- A round silver ornament on each side of a toy robot's head. It also covers a hole there.
- Seat: a shallow 3° cone on the ABS head shell, 32 mm across and highest in the middle. Datum: the cone's outer edge.
- In its middle is a plain 14 mm hole through a wall of about 2 mm.
- The shell is in two halves, front and back, and their joint runs through the middle of seat and hole. Only the back half is cemented to the ornament.
- A separate band round the back of the head is cut to a 34.6 mm circle about the hole. In front there is no band, and the shell drops about 2 to 3 mm just outside the seat.
- It gets knocked when the robot falls, and small fingers pick at the edge. It must not come off.
- No screw may show.
- 200,000 a year, left and right together.

The seat is round, so a fully turned shape serves both sides and needs no alignment. ABS matches the shell and takes both solvent cement and paint. It is moulded and sprayed silver, with the bonding faces masked.

The disc is 31.8 mm across: its rim lies 0.1 mm inside the edge of the 32 mm seat and leaves 1.4 mm to the band behind it. Its underside follows the 3° cone with 0.08 mm for the bond. A 33 mm disc would hide the seat's edge, but it would overhang by 0.5 mm, and in front a fingernail could hook under it.

A hollow spigot of 13.84 mm centres it in the hole and carries the cement; it runs through the wall to 2 mm below the datum. The cement goes on the shell's back half only, so the head can still be opened. Outside, two stepped rings surround a dome 5.8 mm high. The dome is hollowed from below to 2.2 mm at its middle. Just outside the spigot the disc would still be 4.2 mm thick, and would sink under the paint, so a groove is cored into the underside from the spigot out to 24 mm across. Its roof lies about 2.2 mm below the dome, and at most 2.8 mm below the crest of the inner ring. The groove stops there to leave 1.5 mm of wall at that ring's outer foot, and the disc still bears on the seat over a width of 3.9 mm.

CAD program (build123d, mm):

```python
"""Ear. Two rings round a dome; its spigot is bonded in the head."""

import math
from build123d import *

BOND = 0.08  # bond line
EAR_D = 31.8  # just inside the seat's edge, so that no fingernail hooks it
SEAT_D = 32  # the cone on the head
GROOVE_D = 24  # cored round the spigot, against sink marks
EAR_HOLE = 14
EAR_CONE = 3


def slope(angle):
    return math.tan(math.radians(angle))


r, spigot, groove = EAR_D / 2, EAR_HOLE / 2 - BOND, GROOVE_D / 2
seat = lambda at: (SEAT_D / 2 - at) * slope(EAR_CONE) + BOND
with BuildPart() as ear:
    with BuildSketch(Plane.XZ):
        with BuildLine():
            Polyline((0, 3.6), (spigot - 1.5, 3), (spigot - 1.3, -2), (spigot - 0.3, -2), (spigot - 0.03, -1.6), (spigot, seat(spigot)),
                     (spigot + 0.03, 2.5), (r - 5.2, 1), (groove - 0.05, 1), (groove, seat(groove)), (r, seat(r)),
                     (r - 0.1, 1.2), (r - 1.2, 2), (r - 2.8, 2), (r - 3.2, 3.4), (r - 4.6, 3.8), (r - 5.2, 3.2))
            TangentArc((0, 5.8), (r - 5.2, 3.2), tangent=(1, 0))
            Line((0, 5.8), (0, 3.6))
        make_face()
    revolve(axis=Axis.Z)

result = ear.part
```
